A cable conduit ends at the elbow of a robot, and its fitting has to stay put when the plastic cover beside it is taken off. Please design what holds it.

Datum: the casting's flat ledge, and the plane of the cover's back wall standing square on it. The ledge has two M5 threads, 32 mm apart and 20 mm inside that plane. The fitting's M32 thread passes through at 42 mm above the ledge, square to the wall; it has a 42 mm flange outside and a lock nut 38 mm across flats inside. The cover lifts straight off over your part through a notch 52 mm wide at the ledge and 42 mm at its closed end, 70.5 mm up.

The conduit pushes with about 12 N and twists with about 1 N·m, all day, in both directions. 600 a year.

The forces are small but never stop, and the fitting needs a firm wall to clamp on. A plain angle of 3 mm mild steel gives that with one bend.

The foot is 28 mm long and 50 wide, with two 5.5 mm holes for the M5 screws. They lie far enough from the upright for a key to pass the lock nut. The upright is 70 mm high, half a millimetre short of the notch's end, with a 32.5 mm hole at 42 mm for the fitting.

Above the bend its sides lean in by 4° each, from 50 to 41 mm, as the notch does. A gap of about half a millimetre stays all the way up, and the cover comes free as soon as it is lifted.

Laser and press brake need no special tool for this number. Paint keeps off the rust.

The model, in CadQuery:

```python
"""Conduit bracket."""

import math
import cadquery as cq

SHUT_OFF = 4
CLEAR = {3: 3.4, 4: 4.5, 5: 5.5, 6: 6.6, 8: 9, 10: 11, 12: 13.5}
PLATE = 3.04
CONDUIT_HOLE = 32.5
BAY_Y = -144
BAY_PORT_Y = -186
BRACKET_W, BRACKET_FOOT, BRACKET_TOP, BRACKET_HOLES = 50, 28, 28, (20, 32)  # the conduit's steel bracket: width, foot, its top over the port, its screws from the wall and apart

PORT_RISE = BAY_Y - BAY_PORT_Y  # over the seat
BRACKET_SCREWS = [(-BRACKET_HOLES[0], way * BRACKET_HOLES[1] / 2) for way in (-1, 1)]


def bracket_width(z):
    """Over its bend the bracket narrows as the cover's notch does."""
    return BRACKET_W - 2 * (z - 2 * PLATE) * math.tan(math.radians(SHUT_OFF))


top = PORT_RISE + BRACKET_TOP
bracket = (
    cq.Workplane("XZ")
    .polyline([(-BRACKET_FOOT, 0), (0, 0), (0, top), (-PLATE, top), (-PLATE, PLATE), (-BRACKET_FOOT, PLATE)])
    .close()
    .extrude(BRACKET_W / 2, both=True)
)
for corner, r in (((0, 0, 0), 2 * PLATE), ((-PLATE, 0, PLATE), PLATE)):
    bracket = bracket.edges(cq.selectors.NearestToPointSelector(corner)).fillet(r)

for way in (-1, 1):
    notch = (
        cq.Workplane("YZ")
        .polyline([(way * BRACKET_W / 2, 2 * PLATE), (way * BRACKET_W / 2, top), (way * bracket_width(top) / 2, top)])
        .close()
        .extrude(PLATE, both=True)
    )
    bracket = bracket.cut(notch)

screw_holes = cq.Workplane("XY").pushPoints(BRACKET_SCREWS).circle(CLEAR[5] / 2).extrude(PLATE + 1, both=True)
conduit_hole = cq.Workplane("YZ", origin=(0, 0, PORT_RISE)).circle(CONDUIT_HOLE / 2).extrude(PLATE + 1, both=True)

result = bracket.cut(screw_holes).cut(conduit_hole)
```
